- Joins a heavy robot's elbow to its forearm and houses the wrist's gears. Datum: elbow axis (y); x along the forearm, z up.
- Elbow reducer, from the -y side: 256 mm spigot, flange 312 at y = 24, 16 M12 on a 286 circle. Its motor, from +y, at y = 116: 114.3 mm spigot, four M12 on 200.
- Forearm line at z = 300. Forearm flange at x = 300: 150 mm spigot, 12 M12 on 214. Bearing 85 x 13 at x = 279.
- Wrist motors' plate at x = 172, on five M10 and two 8 mm dowels. In front of it run three 132 mm gears in grease, up to x = 253, with pinions 90 mm off the line.
- Harness bracket at z = 176: two M8 at x = -38, y = 25 and 75.
- Stops at -87° and +91°: 40 mm buffers on the lower arm. One meets this part 172 mm from the axis and 155 along that face; the other 80 mm off a line through the axis and 208 along it.
- Loads: 14.2 kN m at the elbow; 2.6 kN m from the payload at the forearm flange.
- IP54. 1,500 a year.

Four bolted faces on crossing axes, with a grease chamber among them, call for one piece, so this is a cored sand casting in ductile iron. It is parted through the forearm's line, and its crossing seats are bored in four set-ups.

A 344 mm hub surrounds the reducer. A hollow neck rises from it to a round housing of 276 mm, where the gears run. The chamber follows the gears and has a lobe for each pinion. The neck's core leaves through two holes, which sheet covers close.

The forearm centres in a recess 8 mm deep, bored in line with the bearing's seat, so that the shafts run true.

The hub's straight flank is itself one stop. At peak torque it takes 14.2 / 0.155 = 92 kN. A cast dog on the hub, reaching 244 mm from the axis, is the other and takes 14.2 / 0.208 = 68 kN. Neither needs a screwed-on piece.

The web behind the elbow motor's face is 28 mm thick, with the reducer's grease beyond it. Threads of twice the screw's diameter would need holes 29 mm deep, which would let the grease out past the screws. So the four holes are blind: drilled 22 mm deep and tapped 19, for screws that enter 17. That leaves 3 mm of web beyond the drill's point.

CAD program (CadQuery, mm):

```python
"""Elbow casing."""

import math
import cadquery as cq
from cadquery import Vector

ELBOW_OFFSET = 300
O, X, Y, Z = Vector(0, 0, 0), Vector(1, 0, 0), Vector(0, 1, 0), Vector(0, 0, 1)
DRAFT = 1.5
STOCK = 3  # left on a casting where it is machined
EDGE, EDGE_RUN_OUT = 0.8, 0.7  # the chamfer on machined edges that a hand meets, and how far the tool's point runs beyond them
PITCH = {3: 0.5, 4: 0.7, 5: 0.8, 6: 1, 8: 1.25, 10: 1.5, 12: 1.75, 16: 2, 20: 2.5}
TAP_DRILL = {3: 2.5, 4: 3.3, 5: 4.2, 6: 5, 8: 6.8, 10: 8.5, 12: 10.2, 16: 14, 20: 17.5}


def plane(at, way):
    """The plane through a point that looks along way."""
    return cq.Plane(at, Y if abs(way.x) > 0.99 else X, way)


def ring(centre, axis, radius, angles):
    """Points on a circle about X or Y."""
    u, v = (Y, Z) if axis.x else (X, Z)
    return [Vector(centre) + u * (radius * math.cos(math.radians(a))) + v * (radius * math.sin(math.radians(a))) for a in angles]


def toward(axis, angle):
    return ring(O, axis, 1, [angle])[0]


def spaced(count, first):
    return [first + 360 * k / count for k in range(count)]


def mirrored(points):
    """The points and their images across y = 0."""
    return [Vector(x, side * y, z) for x, y, z in points for side in (-1, 1)]


def moved(points, by):
    return [p + by for p in points]


def on_level(points, way, level):
    return [p + way * (level - p.dot(way)) for p in points]


def contour(corners, frame="XZ"):
    """A closed outline through (x, y) or (x, y, radius) corners."""
    marks = []
    for a, b, c in zip([corners[-1], *corners], corners, [*corners[1:], corners[0]]):
        here = Vector(*b[:2])
        u, v = (Vector(*a[:2]) - here).normalized(), (Vector(*c[:2]) - here).normalized()
        half = u.getAngle(v) / 2
        r = b[2] if len(b) > 2 else 0
        marks.append([here + u * (r / math.tan(half)), here + (u + v).normalized() * (r / math.sin(half) - r), here + v * (r / math.tan(half))] if r else [here])
    outline = cq.Workplane(frame).moveTo(marks[0][-1].x, marks[0][-1].y)
    for mark in [*marks[1:], marks[0]]:
        outline = outline.lineTo(mark[0].x, mark[0].y)
        if len(mark) > 1:
            outline = outline.threePointArc(mark[1], mark[2])
    return outline.close()


def belt(wheels, frame="XZ"):
    """An outline that runs anticlockwise round (x, y, radius) wheels; a negative radius is a hollow."""
    normals = []
    for a, b in zip(wheels, [*wheels[1:], wheels[0]]):
        normals.append(math.atan2(b[1] - a[1], b[0] - a[0]) - math.acos((a[2] - b[2]) / math.dist(a[:2], b[:2])))
    rim_point = lambda w, t: (w[0] + w[2] * math.cos(t), w[1] + w[2] * math.sin(t))
    outline = cq.Workplane(frame).moveTo(*rim_point(wheels[0], normals[-1]))
    for k, w in enumerate(wheels):
        start, end = normals[k - 1], normals[k]
        sweep = (end - start) % math.tau if w[2] > 0 else -((start - end) % math.tau)
        outline = outline.threePointArc(rim_point(w, start + sweep / 2), rim_point(w, end))
        outline = outline.lineTo(*rim_point(wheels[(k + 1) % len(wheels)], end))
    return outline.close()


def oblong(x0, x1, y0, y1, radius, frame="XZ"):
    return contour([(x0, y0, radius), (x1, y0, radius), (x1, y1, radius), (x0, y1, radius)], frame)


def spun(profile, at=O, way=Z):
    """A solid of revolution through (diameter, height) or (diameter, height, corner radius) points, at one place or at each of a list."""
    solid = contour([(p[0] / 2, *p[1:]) for p in profile]).revolve(360, (0, 0, 0), (0, 1, 0)).val()
    places = at if isinstance(at, list) else [at]
    return cq.Workplane("XY").newObject([solid.moved(cq.Location(plane(p, way))) for p in places])


def rod(at, way, d, length):
    return cq.Workplane(plane(at, way)).circle(d / 2).extrude(length)


def block(low, high):
    return cq.Workplane("XY", origin=low).box(*(b - a for a, b in zip(low, high)), centered=False)


def slab(outline, out, back=0, edge=0, back_edge=0, draft=DRAFT):
    """A cast slab: its outline lies in the parting plane, and it narrows to both sides and has rounded edges."""
    part = outline.extrude(out, taper=draft)
    if back:
        part = part.union(outline.toPending().extrude(back, taper=draft).mirror("XZ"))
    if edge:
        part = part.faces("<Y").edges().fillet(edge)
    if back_edge:
        part = part.faces(">Y").edges().fillet(back_edge)
    return part


def seat(points, way, d, above, fit=False):
    """A flat round floor at each point, cleared so far above it. A fit is finished to H7 and has a lead-in at its mouth."""
    mouth = [(d, above - 1), (d + 4, above + 1)] if fit else [(d, above)]
    return spun([(0, 0), (d, 0), *mouth, (0, mouth[-1][1])], points, way)


def flat(a, b, way, cutter=20):
    """A box between two corners, milled away from the side that way points to; its upright corners keep the cutter's radius."""
    frame = plane(O, way)
    a, b = (frame.toLocalCoords(Vector(p)).toTuple() for p in (a, b))
    (x0, x1), (y0, y1), (z0, z1) = (sorted(pair) for pair in zip(a, b))
    return oblong(x0, x1, y0, y1, cutter / 2, plane(way * z0, way)).extrude(z1 - z0)


def rim(at, way, d):
    """Chamfers the outer edge of a round face."""
    point, depth, above = d + 2 * EDGE_RUN_OUT, EDGE + EDGE_RUN_OUT, 5
    return spun([(point, -depth), *((point + side * 2 * (depth + above), above) for side in (1, -1))], at, way)


def mouths(points, way, d):
    """Chamfers the mouths of holes or round recesses."""
    return spun([(0, -EDGE), (d, -EDGE), (d + 2 * EDGE, 0), (0, 0)], points, way)


def holes(points, way, d, depth, above=0, reamed=False):
    """Drilled holes; each ends in the drill's point, which a reamer stops short of."""
    drill = round(d) - 0.3 if reamed else d
    left = [(drill, 0.5 - depth), (d, 0.5 - depth)] if reamed else []
    return spun([(0, above), (0, -depth - 0.3 * drill), (drill, -depth), *left, (d, above)], points, way)


def zero_hole(centre, axis, d, angle):
    """Each joint has two 6 H7 holes, one in each link; the pins of a gauge enter both when the joint stands at zero"""
    way = toward(axis, angle)
    return holes(centre + way * (d / 2), way, 6, 10, above=3, reamed=True)


def tapped(points, way, m, depth, above=0, pitch=None, hole=None):
    """Tapped holes, drawn at the major diameter. The drill goes three pitches deeper, or as deep as hole."""
    d = m - pitch if pitch else TAP_DRILL[m]
    hole = hole or depth + 3 * (pitch or PITCH[m])
    return spun([(0, above), (0, -hole - 0.3 * d), (d, -hole), (d, -depth), (m, -depth), (m, above)], points, way)


LARGE = {"spigot": 114.3, "circle": 200, "m": 12}  # the servo motor for the shoulder and the elbow
UPRIGHT_FACE = -8
ELBOW_STOPS = (-87, 91)  # the lifts at which the casing's flank, and a dog on its hub, meet the two buffers of a lug on the arm's inner side
ELBOW_LUG = (236, 186, 44)  # from axis 3: its back, its lower end; y of its top and of the dog's
CASING_HUB_D, CASING_BACK, HOUSING_D = 344, 132, 276
CASING_FLANK = -60  # the way that the straight flank under the hub looks
ELBOW_DOG = (232, 80, 20)  # from axis 3: its tip, its striking face; the tip's width
ELBOW_FLANGE_Y, ELBOW_FLANGE, ELBOW_SPIGOT, ELBOW_MOTOR_Y = 24, 312, 256, 116
ELBOW_CASE_SCREWS = ring((0, ELBOW_FLANGE_Y, 0), Y, 143, spaced(16, 11.25))
LINE = Vector(0, 0, ELBOW_OFFSET)  # the forearm's line
MOTOR_FACE, MOUNT_FACE, CHAMBER_END, FOREARM_FACE = 150, 172, 253, 300
CASING_COVERS = [Vector(222, 6, 72), Vector(222, CASING_BACK - 2, 72)]
CASING_COVER_SCREWS = ring(O, Y, 27, spaced(3, 90))
CASING_PORTS = ring((0, ELBOW_MOTOR_Y, 0), Y, 108, [0, 90, 180, 270])  # grease inlets and outlets
HOUSING_PORT = Vector(274, -112, 206)  # grease inlet of the wrist gears
HOUSING_BLANKS = ring((264, 0, ELBOW_OFFSET), X, 131, [112, 128])  # screws that close two holes for the user's valves
HOUSING_OUTLET = Vector(225, HOUSING_D / 2 - 0.5, ELBOW_OFFSET)
CASING_TOOLING = [Vector(x, CASING_BACK, z) for x, z in ((168, -58), (176, 146), (288, 60))]  # to hold it on the mill
RIB_TOOLING = [Vector(276, y, z) for y, z in ((-26, 138), (-66, 162))]
CASING_RIM_HOLES = [(Vector(152, 62, 74) + toward(Y, a) * 158, toward(Y, a)) for a in (-58, -48)]  # for the user's brackets
ELBOW_PAD = 176
ELBOW_BRACKET_SCREWS = [Vector(-38, y, ELBOW_PAD) for y in (25, 75)]
WRIST_MODULE = 2
WRIST_PINION_TEETH = 26
WRIST_GEAR_TEETH = 64
MOTOR_ANGLES = {"roll": 90, "bend": 213.75, "twist": 326.25}
WRIST_MOTORS = dict(zip(MOTOR_ANGLES, ring((MOTOR_FACE, 0, 0), X, WRIST_MODULE * (WRIST_PINION_TEETH + WRIST_GEAR_TEETH) / 2, list(MOTOR_ANGLES.values()))))
MOUNT_FOOT = -117
MOUNT_SCREWS = [Vector(MOUNT_FACE, 0, -104), *mirrored([(MOUNT_FACE, 74, 93), (MOUNT_FACE, 115, 30)])]
MOUNT_DOWELS = mirrored([(MOUNT_FACE, 99, 63)])
ROLL_BEARING_X = 279
FOREARM_SPIGOT = 150
FOREARM_RECESS = 8
FOREARM_FLANGE = 244
FOREARM_SCREWS = ring(O, X, 107, spaced(12, 0))
LUG_ANGLE = CASING_FLANK + ELBOW_STOPS[0]


def casing_plan():
    return belt([(0, 0, CASING_HUB_D / 2), (152, 74, 160), (272, 286, 20), (197, 286, 20), (129, 192, -48)])


def on_hub(edge):
    """Whether an edge is one of the corners between the dog's back half and the hub."""
    c = edge.Center()
    return c.x < -80 and 1 < c.y < ELBOW_LUG[2] + 5 and math.hypot(c.x, c.z) < CASING_HUB_D / 2


def casing_skin():
    housing = spun([(0, MOUNT_FACE - STOCK), (HOUSING_D, MOUNT_FACE - STOCK), (HOUSING_D, 264, 6), (FOREARM_FLANGE + 4, 272, 4), (FOREARM_FLANGE + 4, FOREARM_FACE + STOCK), (0, FOREARM_FACE + STOCK)], LINE, X)
    rib = slab(oblong(240, 276, 118, 250, 8), HOUSING_D / 2, draft=2)  # as far out as the housing, for a foot on the mill
    rib = rib.cut(cq.Workplane(cq.Plane((258, -34, 118), (1, 0, 0), (0, -0.66, -0.75))).box(400, 600, 300, centered=(True, True, False)))
    port = spun([(0, -46), (30, -46), (40, -34, 4), (38, -2, 3), (0, 2)], HOUSING_PORT, X)
    pad = slab(oblong(-58, -18, 150, ELBOW_PAD + 4, 4), 4, 96, back_edge=3, draft=1.2)
    tip, face, width = ELBOW_DOG
    dog = contour([(CASING_HUB_D / 2 - 8, 0), (tip, face - width, 8), (tip, face, 4), (CASING_HUB_D / 2 - 40, face)])
    dog = slab(dog, 2, ELBOW_LUG[2], back_edge=3).rotate((0, 0, 0), (0, -1, 0), LUG_ANGLE - ELBOW_STOPS[1])
    skin = slab(casing_plan(), -UPRIGHT_FACE, CASING_BACK, edge=6, back_edge=16)
    skin = skin.union(housing).union(rib).union(port).union(pad).union(dog)
    skin = skin.edges().filter(on_hub).fillet(4)
    return skin.cut(spun([(0, ELBOW_MOTOR_Y + STOCK), (262, ELBOW_MOTOR_Y + STOCK, 4), (274, CASING_BACK + 2), (0, CASING_BACK + 2)], O, Y), clean=False)


def casing_room():
    neck = (
        belt([(152, 74, 138), (274, 150, 10), (120, 205, 10)], plane(Y * 14, -Y)).extrude(30)  # the sunk side
        .cut(rod(Y * -20, Y, CASING_HUB_D + 8, 40))
        .cut(rod((129, -20, 192), Y, 120, 40))
        .cut(spun([(0, -STOCK), (70, -STOCK), (78, 12), (0, 12)], CASING_COVERS[0], Y))
        .cut(block((236, -30, 114), (300, 20, 260)))
        .cut(block((0, -30, 150), (240, 20, 260)))
        .union(contour([(166, -62, 8), (296, -10, 120), (286, 150, 12), (196, 150, 20), (148, 122, 8), (176, 50, 150)], plane(Y * (CASING_BACK - 18), -Y)).extrude(CASING_BACK - 46))
        .union(rod(CASING_COVERS[0] - Y * 20, Y, 38, CASING_BACK + 30))
    )
    lobe = Vector(CHAMBER_END - 8, WRIST_MOTORS["bend"].y, ELBOW_OFFSET + WRIST_MOTORS["bend"].z)
    reach = Vector(lobe.x, HOUSING_PORT.y, HOUSING_PORT.z) - lobe
    chamber = (
        spun([(0, MOUNT_FACE - 12), (184, MOUNT_FACE - 12), (184, CHAMBER_END, 8), (70, CHAMBER_END + 6), (70, FOREARM_FACE + 12), (0, FOREARM_FACE + 12)], LINE, X)
        .union(spun([(0, MOUNT_FACE - 12), (72, MOUNT_FACE - 12), (72, CHAMBER_END, 6), (0, CHAMBER_END)], moved(WRIST_MOTORS.values(), LINE - X * MOTOR_FACE), X))
        .union(rod(lobe, reach.normalized(), 14, reach.Length + 3))  # leads the grease in from its port
    )
    pocket = spun([(0, -16), (ELBOW_FLANGE - 4, -16), (ELBOW_FLANGE - 4, ELBOW_FLANGE_Y - STOCK), (ELBOW_SPIGOT - 2 * STOCK, ELBOW_FLANGE_Y - STOCK), (ELBOW_SPIGOT - 2 * STOCK, 88, 3), (0, 88)], O, Y)
    return neck.add(chamber).add(pocket)


motor = Y * ELBOW_MOTOR_Y
machining = [
    seat(Y * ELBOW_FLANGE_Y, -Y, ELBOW_FLANGE + 2, ELBOW_FLANGE_Y - UPRIGHT_FACE + 1),
    seat(Y * (ELBOW_FLANGE_Y + 13), -Y, ELBOW_SPIGOT, 13, fit=True),
    tapped(ELBOW_CASE_SCREWS, -Y, 12, 24),
]
for cover, way in zip(CASING_COVERS, (-Y, Y)):
    machining += [seat(cover, way, 74, STOCK + 1), tapped(moved(CASING_COVER_SCREWS, cover), way, 5, 9)]
machining += [
    mouths(on_level(CASING_COVERS[1:], Y, CASING_BACK), Y, 74),
    seat(motor, Y, 256, STOCK + 2),
    # the spigot's recess, the shaft's way and the four threads for the servo motor
    seat(motor - Y * 6, Y, LARGE["spigot"], 6, fit=True),
    seat(motor - Y * 30, Y, 56, 30 - 6),
    tapped(ring(motor, Y, LARGE["circle"] / 2, spaced(4, 45)), Y, LARGE["m"], 19, hole=22),  # blind, for there is grease behind; the screws enter 17
    seat(motor - Y * 16, Y, 72, 10, fit=True),
    tapped(CASING_PORTS, Y, 10, 12, pitch=1, hole=30),
    flat((MOUNT_FACE, -215, LINE.z + MOUNT_FOOT - 1), (MOUNT_FACE - STOCK - 1, 215, 480), -X, 63),
    tapped(moved(MOUNT_SCREWS, LINE), -X, 10, 21),
    holes(moved(MOUNT_DOWELS, LINE), -X, 8, 14, reamed=True),
    seat(LINE + X * FOREARM_FACE, X, FOREARM_FLANGE + 8, 20),
    rim(LINE + X * FOREARM_FACE, X, FOREARM_FLANGE + 4),
    seat(LINE + X * (FOREARM_FACE - FOREARM_RECESS), X, FOREARM_SPIGOT, FOREARM_RECESS, fit=True),
    seat(LINE + X * ROLL_BEARING_X, X, 85, 13, fit=True),
    seat(LINE + X * (CHAMBER_END + 3), X, 77, ROLL_BEARING_X - CHAMBER_END - 3),
    tapped(moved(FOREARM_SCREWS, LINE + X * FOREARM_FACE), X, 12, 22),
    flat((-130, -8, ELBOW_PAD), (50, CASING_BACK, ELBOW_PAD + 80), Y, 63),
]
for way, y in ((Y, CASING_BACK), (-Y, UPRIGHT_FACE)):
    machining.append(holes(on_level(CASING_TOOLING, way, y), way, 9, 72, above=1) if way.y > 0 else holes(on_level(CASING_TOOLING, Y, y), way, 9, 72, above=1))
machining += [
    holes(RIB_TOOLING, X, 9, 38, above=1),
    tapped(ELBOW_BRACKET_SCREWS, Z, 8, 12),
    tapped(HOUSING_PORT, X, 10, 12, above=3, pitch=1, hole=30),
    tapped(HOUSING_OUTLET, Y, 10, 12, above=1, pitch=1, hole=50),
    seat(HOUSING_BLANKS, X, 12, 9),
    tapped(HOUSING_BLANKS, X, 6, 12),
]
for at, way in CASING_RIM_HOLES:
    machining.append(tapped(at, way, 8, 12, above=2))
machining.append(zero_hole(Y * 12, Y, CASING_HUB_D, 180))

casing = casing_skin().cut(casing_room(), clean=False)
for tool in machining:
    casing = casing.cut(tool, clean=False)

result = casing
```
